- Links three things on a trailer dolly: the riser from its frame, the handle, and the swivel caster.
- Datum: where the riser's axis meets this part's underside. The riser is 38 mm square tube, leaning back 30°.
- The handle's foot is 38 × 25 mm tube, 38 mm wide across the dolly, leaning back 51.5°. Its axis ends 22 mm behind the datum and 38 mm above it.
- The caster's pad is welded to the underside, from 98 to 202 mm behind the datum. Its M10 bolt heads, 38 mm to each side of the middle, need a socket.
- Caster load: 1.14 kN up, acting 210 mm behind the datum; 1.5 times that without yielding.
- Handle: a 400 N pull, 460 mm above its foot.
- Rain enters through the handle and must run on into the riser. A plate 35.5 mm square and 3 mm thick is welded over each end of the arm and closes it.
- Yearly need: 4,000.

Riser and handle land almost opposite each other, only 22 mm apart, so the 184 Nm from the handle passes through a short piece of wall. That settles the section: 38 × 38 tube with a 4 mm wall, in S355.

The tube is as wide as both neighbours, so their side walls stand over its rounded corners. I choose hot-finished tube with a tight 5 mm corner radius, which keeps those grooves small enough to fill with weld. As a plain beam it is lightly loaded: 1.5 × 1,138 × 210 / 5,240 = 68 MPa.

The arm is 226 mm long and covers everything from the riser's top to the end of the pad. Its width leaves 19 mm between its sides and the bolts' axes.

Two 6 mm drains, one in the top wall and one in the floor, lie on the axes of handle and riser, where the walls bend least. The tube is sawn, drilled, welded and powder-coated.

CAD program (FreeCAD, mm):

```python
"""Caster arm, along z from its front end at z = 0, with its axis on x = y = 0. Its top is -y; the brief's datum lies at y = 19, z = 22.6. Each drain lies on the axis of the tube that covers it, where the handle's pull bends the wall least."""

import FreeCAD as App
import Part
from FreeCAD import Vector
from math import cos, radians, sin

FRAME_TUBE = (38, 38, 2.5)
FRAME = FRAME_TUBE[0]
ARM_TUBE, ARM_CORNER = (FRAME, FRAME, 4), 5  # hot-finished, with tight corners; riser and handle both bear on its thick wall
PLATE_T, DRAIN_D = 5, 6  # every tube that takes in rain has a drain
TYRE_R = 152.5
AXLE_Z = TYRE_R
RAIL_TOP = AXLE_Z + FRAME / 2 + PLATE_T
RISER_Y, RISER_LEAN = 267, 30
ARM_Y, ARM_L, ARM_Z = 299, 226, 271
RISER_L = (ARM_Z - RAIL_TOP) / cos(radians(RISER_LEAN))
HANDLE_Y = 344


def rounded_bar(width, depth, length, corner):
    """Bar along z with rounded long edges."""
    bar = Part.makeBox(width, depth, length, Vector(-width / 2, -depth / 2, 0))
    long_edges = [e for e in bar.Edges if e.BoundBox.ZLength > length / 2]
    return bar.makeFillet(corner, long_edges)


def tube(section, length, corner):
    """Welded steel tube along z."""
    width, depth, wall = section
    bore = rounded_bar(width - 2 * wall, depth - 2 * wall, length, corner - wall)
    return rounded_bar(width, depth, length, corner).cut(bore)


ARM_DRAINS_AT = {-1: HANDLE_Y - ARM_Y, 1: RISER_Y + RISER_L * sin(radians(RISER_LEAN)) - ARM_Y}  # in the top wall and in the floor

arm = tube(ARM_TUBE, ARM_L, ARM_CORNER)
for side, at in ARM_DRAINS_AT.items():
    drain = Part.makeCylinder(DRAIN_D / 2, FRAME / 2, Vector(0, side * FRAME / 2, at), Vector(0, -side, 0))
    arm = arm.cut(drain)  # drains handle and arm into the riser

result = arm
Part.show(result)
```
